- Ends the swing of a robot spindle in both directions.
- Datum: spindle axis, z 0 at the underside of the fixed housing, x toward the stop.
- A pin with a 7 mm square head circles at 18 mm radius, between z -1 and z -11. It must come to rest with its centre at +32° and -32° from x.
- It lands on two glued urethane pads, each 7 mm long radially (radius 15 to 22), 10 mm high and 3 mm thick.
- The housing has two M4 threads at x 29, y ±7.
- Turning parts: a shoulder of 14.25 mm radius, and a 44 mm cup whose top is at z -11.
- Another block begins at x 36.
- Stall torque is 4 N m. Clean room; 60 a year.

The two landing faces follow from the pin. Each must lie parallel to the radius at which the pin stops, set back by half the head and the pad: 3.5 + 3 = 6.5 mm. Drawn from both sides, this makes a wedge that points at the spindle, with a wider heel for the screws.

All of that is a flat outline, so I laser cut it from 10 mm 5052-H32 and drill the two 4.5 mm holes. The thickness backs the pads over their full height and still clears the turning cup by 1 mm.

A stall puts 4 / 0.018 = 222 N on one pad. Its line passes about 6.6 mm from the middle of the screws, so each sees at most about 111 + 104 = 215 N sideways, little for a clamped M4. The heel runs from x 24 to 34 and is 24 mm wide, which leaves 5 mm round the hole centres and 2 mm to the next block.

The part in OpenSCAD (millimetres):

```openscad
// Swing stop, drawn upward from its own underside: the housing's underside, z 0 in the brief, is at z 10 here.

$fn = 96;

CLEAR_M4 = 4.5;
HOLE_MARGIN = 5;
PAD_T = 3;
HEAD_ANGLE = -8;
SWING_ENDS = [-103, 193];
SWING_RANGE = [for (end = SWING_ENDS) end - HEAD_ANGLE];
SWING_MIDDLE = (SWING_RANGE[0] + SWING_RANGE[1]) / 2;
DOG_W = 7;
DOG_ANGLE = 180 - SWING_MIDDLE;
STOP_ANGLE = DOG_ANGLE + SWING_RANGE[0];
SWING_STOP_T = 10;
SWING_STOP_W = 24;
SWING_STOP_HEEL = [24, 34];
SWING_STOP_SCREWS = [
    for (side = [-1, 1])
        [(SWING_STOP_HEEL[0] + SWING_STOP_HEEL[1]) / 2, side * (SWING_STOP_W / 2 - HOLE_MARGIN)]
];
SWING_PAD_R = [15, 22];
eps = 0.01;

// A point beside the line on which the dog pin ends its swing.
function flank(radius, offset) = [
    radius * cos(STOP_ANGLE) + offset * sin(STOP_ANGLE),
    radius * sin(STOP_ANGLE) - offset * cos(STOP_ANGLE)
];

module stop() {
    inner = flank(SWING_PAD_R[0], DOG_W / 2 + PAD_T);
    outer = flank(SWING_PAD_R[1], DOG_W / 2 + PAD_T);
    half = [
        [SWING_STOP_HEEL[1], SWING_STOP_W / 2],
        [SWING_STOP_HEEL[0], SWING_STOP_W / 2],
        outer,
        inner
    ];

    difference() {
        linear_extrude(height = SWING_STOP_T)
            polygon(concat(half, [for (i = [3:-1:0]) [half[i][0], -half[i][1]]]));
        for (screw = SWING_STOP_SCREWS)
            translate([screw[0], screw[1], -eps])
                cylinder(h = SWING_STOP_T + 2 * eps, d = CLEAR_M4);
    }
}

stop();
```
